One wheel sets the whole dance of a toy robot. It turns once in 8.7 s, clockwise seen from the front, and moves two sliding pieces by pins 3 mm across that reach to z = 17.95. Datum: the wheel's axis, z forward from the gearbox's seam.

The leg slider's pin stands 10 mm below the axis at rest. In one turn it must make two dips of 3.5 mm, go down 11 mm, stay there for at least a sixth of a turn, and come back. The pin must be driven both ways. The arm yoke's pin stands straight above the axis and may follow the same path half a turn apart. It is plain nylon; the leg slider's pin is nylon with 30% glass.

The wheel turns on a fixed post, 7.0 mm across at the wheel's rear face and 6.9 mm at its front, between collars 9.6 mm across, at z = 15.25 and 19.55. A nylon pinion drives it: 14 teeth, module 0.5, shift +0.3, 28.5 mm away, from z = 15.4 to 20.4. A clutch limits the torque to 0.4 N m. Greased; 200,000 a year.

Both pins must be pushed and pulled, so the path is a closed groove in the wheel's rear face, not an edge that would need return springs. Acetal slides well on the nylon pins and pinion, though the glass in the leg slider's pin wears the groove faster, and moulding repeats the path in every piece.

The pinion's distance fixes the wheel at 100 teeth. The groove runs from 10 to 21 mm radius and leaves 1.6 mm of wall to the tooth roots, so there is no room for a longer stroke. It is 3.2 mm wide for the 3 mm pins and 2.8 deep in a 4 mm wheel.

Each dip takes 64° and each long ramp 78°, which leaves 76° for the hold. All follow a sine-squared curve, so the pins start and stop gently. The steepest parts press on the pins at about 40°. That is high for a sliding pin, and is why grease matters.

Two curved pockets beside the groove even out the wall. The bore is 7.15 mm, and the collars leave 0.3 mm of end play.

The model, in CadQuery:

```python
"""Cam wheel."""

import math
import cadquery as cq

PLAY = 0.15  # between mouldings that fit each other
LEAD = 0.3
MODULE = 0.5
SHIFT = 0.3
BACKLASH = 0.05
CAM_TEETH = 100
CAM_Z, CAM_GROOVE, CAM_POST_D, FOLLOWER_D, TRACK_PLAY = (15.4, 19.4), 2.8, 7, 3, 0.1
TRACK_R, STEP_LIFT, STROKE, STEP_ANGLE, STEPS, RAMP_ANGLE = 10, 3.5, 11, 64, 2, 78


def polar(radius, angle, at=(0, 0)):
    return (at[0] + radius * math.cos(math.radians(angle)), at[1] + radius * math.sin(math.radians(angle)))


def track(angle):
    """Radius of the cam's track, so many degrees from the leg follower: two steps, down into the splits, dwell, up again."""
    angle %= 360
    if angle < STEPS * STEP_ANGLE:
        return TRACK_R + STEP_LIFT * math.sin(math.pi * angle / STEP_ANGLE) ** 2
    ramp = min(angle - STEPS * STEP_ANGLE, 360 - angle, RAMP_ANGLE)
    return TRACK_R + STROKE * math.sin(math.pi / 2 * ramp / RAMP_ANGLE) ** 2


def socket(d, mouth, end, lead=LEAD):
    """A bore with a lead-in at its mouth, d across at its end."""
    r = d / 2
    profile = [(0, mouth), (r + lead, mouth), (r, mouth + lead), (r, end), (0, end)]
    return cq.Workplane("XZ").polyline(profile).close().revolve(360, (0, 0), (0, 1))


def spur(count, shift, z0, z1):
    """Involute teeth at 20 degrees; the first stands on +x."""
    angle = math.radians(20)
    pitch = MODULE * count / 2
    base, root, tip = pitch * math.cos(angle), pitch - MODULE * (1.25 - shift), pitch + MODULE * (1 + shift)

    def involute(a):
        return math.tan(a) - a

    def half(r):
        return math.degrees((math.pi / 2 + 2 * shift * math.tan(angle) - BACKLASH / MODULE) / count + involute(angle) - involute(math.acos(base / r)))

    radii = (root, (root + tip) / 2, tip)
    outline = cq.Workplane("XY", origin=(0, 0, z0))
    for k in range(count):
        way = 360 / count * k
        rise, fall = ([polar(r, way + s * half(r)) for r in radii] for s in (-1, 1))
        outline = outline.lineTo(*rise[0]) if k else outline.moveTo(*rise[0])
        outline = outline.threePointArc(rise[1], rise[2]).lineTo(*fall[2]).threePointArc(fall[1], fall[0])
    return outline.close().extrude(z1 - z0)


def track_wall(offset):
    """One wall of the cam's groove. The leg follower stands under the axis, and the cam turns clockwise."""
    spots = []
    for a in range(0, 360, 3):
        x, y = polar(track(a), a - 90)
        x0, y0 = polar(track(a - 0.1), a - 0.1 - 90)
        x1, y1 = polar(track(a + 0.1), a + 0.1 - 90)
        length = math.hypot(x1 - x0, y1 - y0)
        spots.append((x + offset * (y1 - y0) / length, y - offset * (x1 - x0) / length))
    return spots


def arc_slot(radius, start, end, width, z, depth):
    """A slot with round ends, bent about the axis."""
    r, middle = width / 2, (start + end) / 2
    return (
        cq.Workplane("XY", origin=(0, 0, z))
        .moveTo(*polar(radius + r, start))
        .threePointArc(polar(radius + r, middle), polar(radius + r, end))
        .threePointArc(polar(r, end + 90, polar(radius, end)), polar(radius - r, end))
        .threePointArc(polar(radius - r, middle), polar(radius - r, start))
        .threePointArc(polar(r, start - 90, polar(radius, start)), polar(radius + r, start))
        .close()
        .extrude(depth)
    )


low, high = CAM_Z
half = FOLLOWER_D / 2 + TRACK_PLAY
groove = (
    cq.Workplane("XY", origin=(0, 0, low))
    .spline(track_wall(half), periodic=True, makeWire=True)
    .spline(track_wall(-half), periodic=True, makeWire=True)
    .extrude(CAM_GROOVE)
    .union(arc_slot(20, -100, 50, 4.8, low, CAM_GROOVE))  # relief, for an even wall
    .union(arc_slot(11, 110, 200, 9, low, CAM_GROOVE))
)

result = (
    spur(CAM_TEETH, -SHIFT, low, high)
    .cut(groove)
    .cut(socket(CAM_POST_D + PLAY, low, high - 1 if False else high + 3))
)
```
